The base holds a six-axis welding robot on the floor. Heights are from the floor, other positions from the upright first axis.

- Floor plate, 450 mm square: M16 anchors on a 324 × 252 mm rectangle, usable in two positions a quarter turn apart; 12 mm dowels on a 288 mm square.
- Fixed reducer carrier: Ø150, face at 153 mm, nine M10 threads on Ø118 facing down, for class 12.9 screws.
- Turning reducer case: Ø222 down to 173 mm with its screw heads, Ø182 down to 163 mm. Outside the reducer, everything above 205 mm turns but the stop.
- Cable tube: Ø50, on the axis, from 135 mm up.
- Connector box: face 166 mm behind the axis, two M6 screws 152 mm apart at 43 mm; lid seat at 174 mm, with two M4 screws 150 mm apart, 155 mm behind the axis. A 22 mm harness passes through. Its protective earth goes to an M4 screw on the same face, at 150 mm, 60 mm right of the middle as seen from behind.
- Rotation stop on that seat: two M8 screws 48 mm apart, 157 mm behind the axis.
- Zero mark: a notch in the rim, at the front, for a 6 mm gauge key.
- Loads: 2,200 N m overturning, 1,225 N m about the axis.
- 200 a year.

The brief asks for a wide foot, a stiff seat at 153 mm and a way in for the harness. I cast it in iron, upright in sand, as a hollow cone that narrows from about 320 to 280 mm. Weight does no harm down here. The cone's walls are 7 to 8 mm. The roof of the throat at the back is solid iron, 46 mm deep, about six times as thick; the foundry must feed or chill it, or the threads for the rotation stop may be cut in porous iron.

A 19 mm web closes the cone under the reducer. Nine M10 screws pass up through its 18 mm machined seat. At about 40 kN each they hold 9 × 40 × 0.12 × 59 = 2,500 N m by friction, twice the torque. An O-ring recess seals the carrier, and the cable tube is pressed into the same seat.

The rim stops at 203 mm, 2 mm below the turning parts. At the back, a throat with a 132 mm wide opening carries the connector box. Its roof has a 4 mm deep pocket for the rotation stop, so that the edges of the pocket help the screws. Eight anchor holes give both positions. The foot, seat, rim and box faces are milled.

The part in CadQuery (millimetres):

```python
"""Base."""

import math
import cadquery as cq

STOCK = 3  # on the machined faces of castings
DRAFT = 1.5
LEAD = 0.5  # lead-in chamfers
O_RING_CORD, O_RING_GAP = 2, 1.5  # a face seal is squeezed by a quarter
GASKET_FITTED = 0.8
ZERO_KEY = 6
FOOT_THICK, FOOT_TIP, FOOT_CORNER, FOOT_WAIST = 20, 202, 140, 166
ANCHOR_WIDE, ANCHOR_NARROW, ANCHOR_HOLE, DOWEL_HOLE = 324, 252, 18, 12
CONE_FOOT, CONE_TOP, BASE_HIGH, BASE_WALL = 320, 280, 203, 7
BASE_DECK, BASE_WEB = 135, 136  # the undersides of the reducer seat and of the web round it
THROAT_HALF, THROAT_END, THROAT_TOP = 91, 166, 174  # the connector box is screwed to its back, and the box's lid lies on its top
BOX_START = 145
BOX_LOW = 21
BOX_SHEET = 2
THROAT_SILL = 52
SKIRT_LOW = 205

# A cycloidal reducer; heights run from the seat of its case toward the carrier's face.
CYCLOID_50C = dict(carrier=150, face=52, out_circle=118, out_screw=10, out_count=9)
J1_TUBE_D = 50

PITCH = {3: 0.5, 4: 0.7, 5: 0.8, 6: 1, 8: 1.25, 10: 1.5, 12: 1.75, 16: 2}
CLEARANCE = {3: 3.4, 4: 4.5, 5: 5.5, 6: 6.6, 8: 9, 10: 11, 12: 13}
DRILL_POINT = 140

J1_CARRIER_FACE = SKIRT_LOW - CYCLOID_50C["face"]
J1_CARRIER_SEAL = 90
J1_STOP_FOOT = (66, 12)
J1_STOP_THICK = 16
J1_STOP_SUNK = 4
RING_TERMINAL = 0.8
PRINT = 40  # how far a core's print stands out


def up(x=0, y=0, z=0):
    return cq.Plane((x, y, z), (1, 0, 0), (0, 0, 1))


def aft(x=0, y=0, z=0):
    return cq.Plane((x, y, z), (-1, 0, 0), (0, 1, 0))


def pair(apart):
    return [(-apart / 2, 0), (apart / 2, 0)]


def outline(corners):
    """A polygon through (u, v) or (u, v, fillet) corners."""
    points = [cq.Vector(c[0], c[1], 0) for c in corners]
    face = cq.Face.makeFromWires(cq.Wire.makePolygon(points, close=True))
    for u, v, radius in (c for c in corners if len(c) == 3):
        spot = cq.Vector(u, v, 0)
        corner = min(face.Vertices(), key=lambda p: (p.Center() - spot).Length)
        face = face.fillet2D(radius, [corner])
    return face.outerWire()


def turned(profile, plane="XZ"):
    """Revolves (diameter, height) or (diameter, height, fillet) corners about the Z axis."""
    shape = cq.Sketch().face(outline([(d / 2, *rest) for d, *rest in profile]))
    return cq.Workplane(plane).placeSketch(shape).revolve(360, (0, 0, 0), (0, 1, 0))


def drafted(shape, high):
    """A boss that narrows upward from the parting plane; shape(inset) gives its outline."""
    low = shape(0).moved(cq.Location(cq.Vector(0, 0, -STOCK)))
    top = shape(high * math.tan(math.radians(DRAFT))).moved(cq.Location(cq.Vector(0, 0, high - STOCK)))
    return cq.Workplane(obj=cq.Solid.makeLoft([low, top], True))


def disc(d, start, end):
    return cq.Workplane(up(z=start)).circle(d / 2).extrude(end - start)


def bore(z, d, depth):
    """A round seat below z, with a lead-in chamfer."""
    return turned([(0, z - depth), (d, z - depth), (d, z - LEAD), (d + 2 * LEAD, z), (0, z)])


def tapped(body, plane, spots, size, length, grip):
    """Blind threaded holes below the plane for screws whose heads bear at grip."""
    pitch = PITCH[size]
    thread = math.ceil(length - grip + 2 * pitch)
    depth = thread + 2 * pitch
    core = round(size - pitch + 0.01, 1)
    tip = depth + core / 2 / math.tan(math.radians(DRILL_POINT / 2))
    hole = (
        cq.Workplane("XZ")
        .polyline([(0, 0), (size / 2, 0), (size / 2, -thread), (core / 2, -thread), (core / 2, -depth), (0, -tip)])
        .close()
        .revolve(360, (0, 0, 0), (0, 1, 0))
        .val()
    )
    for u, v in spots:
        body = body.cut(hole.moved(plane.location * cq.Location(cq.Vector(u, v, 0))))
    return body


def foot_outline(inset):
    side = [(-FOOT_CORNER, inset - FOOT_TIP, 25), (0, inset - FOOT_WAIST, 250), (FOOT_CORNER, inset - FOOT_TIP, 25)]
    corners = []
    for _ in range(4):
        corners += side
        side = [(-v, u, r) for u, v, r in side]
    return outline(corners)


def throat_outline(inset):
    u, v0, v1 = THROAT_HALF - inset, 60 + inset, THROAT_END + 6 - inset
    return outline([(-u, v0, 4), (u, v0, 4), (u, v1, 4), (-u, v1, 4)])


def base_skin():
    return (
        turned([(0, 10), (CONE_FOOT + 3, 10), (CONE_TOP + 4, 140, 300), (CONE_TOP, BASE_HIGH + STOCK), (0, BASE_HIGH + STOCK)], "YZ")
        .union(drafted(foot_outline, FOOT_THICK + STOCK))
        # the seam of the cone and the foot
        .edges()
        .filter(lambda e: e.geomType() == "CIRCLE" and abs(e.radius() - CONE_FOOT / 2) < 0.01)
        .fillet(7)
        .union(drafted(throat_outline, THROAT_TOP + 2 * STOCK))
    )


def base_core():
    foot, top = CONE_FOOT - 2 * BASE_WALL, CONE_TOP - 2 * BASE_WALL
    under, seat = BASE_DECK - STOCK, J1_CARRIER_FACE + STOCK
    core = turned([
        (0, -PRINT), (foot - 3, -PRINT), (foot, -STOCK), (foot, FOOT_THICK), (top + 4, BASE_WEB, 14), (176, BASE_WEB, 8), (160, under, 4), (44, under), (44, seat),
        (144, seat), (144, seat + 5), (164, seat + 5), (174, seat - 1, 10), (top + 2, seat - 1, 8), (top, BASE_HIGH + STOCK), (top - 3, BASE_HIGH + PRINT), (0, BASE_HIGH + PRINT),
    ])
    for half, end in [(66, THROAT_END + 10), (80, THROAT_END - 10)]:
        core = core.union(
            cq.Workplane("XY", origin=(0, 100, THROAT_SILL))
            .box(2 * half, end - 100, 128 - THROAT_SILL, centered=(True, False, False))
            .edges("|Y")
            .fillet(12)
        )
    return core


part = base_skin().cut(base_core())

# foot
part = part.cut(cq.Workplane("XY").rect(2 * FOOT_TIP + 16, 2 * FOOT_TIP + 16).extrude(-2 * STOCK))

# screw seat and J1 carrier screws
part = part.cut(disc(180, BASE_DECK - 2 * STOCK, BASE_DECK))
part = part.cut(
    cq.Workplane(up(z=BASE_DECK))
    .polarArray(CYCLOID_50C["out_circle"] / 2, 180, 360, CYCLOID_50C["out_count"])
    .circle(CLEARANCE[CYCLOID_50C["out_screw"]] / 2)
    .extrude(J1_CARRIER_FACE - BASE_DECK)
)

# anchors
for wide, high in [(ANCHOR_WIDE, ANCHOR_NARROW), (ANCHOR_NARROW, ANCHOR_WIDE)]:
    part = part.cut(cq.Workplane("XY").rarray(wide, high, 2, 2).circle(ANCHOR_HOLE / 2).extrude(FOOT_THICK))

# locating holes
DOWEL_SQUARE = (ANCHOR_WIDE + ANCHOR_NARROW) / 2
part = part.cut(cq.Workplane("XY").rarray(DOWEL_SQUARE, DOWEL_SQUARE, 2, 2).circle(DOWEL_HOLE / 2).extrude(FOOT_THICK))

# rim
part = part.cut(disc(CONE_TOP + 4, BASE_HIGH, BASE_HIGH + 2 * STOCK))

# carrier collar, carrier seat, O-ring recess and guard tube seat
part = part.cut(disc(180, J1_CARRIER_FACE + 5, J1_CARRIER_FACE + 5 + 2 * STOCK))
part = part.cut(bore(J1_CARRIER_FACE + 5, CYCLOID_50C["carrier"], 5))
part = part.cut(disc(J1_CARRIER_SEAL + 2 * O_RING_CORD, J1_CARRIER_FACE - O_RING_GAP, J1_CARRIER_FACE))
part = part.cut(bore(J1_CARRIER_FACE - O_RING_GAP, J1_TUBE_D, J1_CARRIER_FACE - BASE_DECK - O_RING_GAP))

# box roof
part = part.cut(
    cq.Workplane("XY", origin=(0, BOX_START - 1, THROAT_TOP))
    .box(2 * (THROAT_HALF + 12), THROAT_END + 20 - (BOX_START - 1), 2 * STOCK, centered=(True, False, False))
)

# J1 stop seat
J1_STOP_Y = THROAT_END - 1 - J1_STOP_THICK / 2
part = part.cut(
    cq.Workplane("XY", origin=(0, J1_STOP_Y + 4, THROAT_TOP - J1_STOP_SUNK))
    .box(J1_STOP_FOOT[0] + 0.2, J1_STOP_THICK + 17, J1_STOP_SUNK, centered=(True, True, False))
    .edges("|Z")
    .fillet(4.2)
)
part = tapped(part, up(y=J1_STOP_Y, z=THROAT_TOP - J1_STOP_SUNK), pair(48), 8, 25, J1_STOP_FOOT[1])

# zero notch
inner, outer = CONE_TOP / 2 - BASE_WALL - 4, CONE_TOP / 2
part = part.cut(
    cq.Workplane(up(y=-(inner + outer + ZERO_KEY) / 2, z=BASE_HIGH))
    .slot2D(outer - inner + ZERO_KEY, ZERO_KEY, 90)
    .extrude(-4)
)

# box lid
part = tapped(part, up(y=THROAT_END - 11, z=THROAT_TOP), pair(150), 4, 10, BOX_SHEET + GASKET_FITTED)

# box face
part = part.cut(
    cq.Workplane("XY", origin=(0, THROAT_END, FOOT_THICK + 0.5))
    .box(2 * (THROAT_HALF + 12), 2 * STOCK, THROAT_TOP + 14 - (FOOT_THICK + 0.5), centered=(True, False, False))
)

# box tray
part = tapped(part, aft(y=THROAT_END, z=BOX_LOW + 22), pair(152), 6, 12, BOX_SHEET)

# base earth
part = tapped(part, aft(-60, THROAT_END, 150), [(0, 0)], 4, 6, RING_TERMINAL)

result = part
```
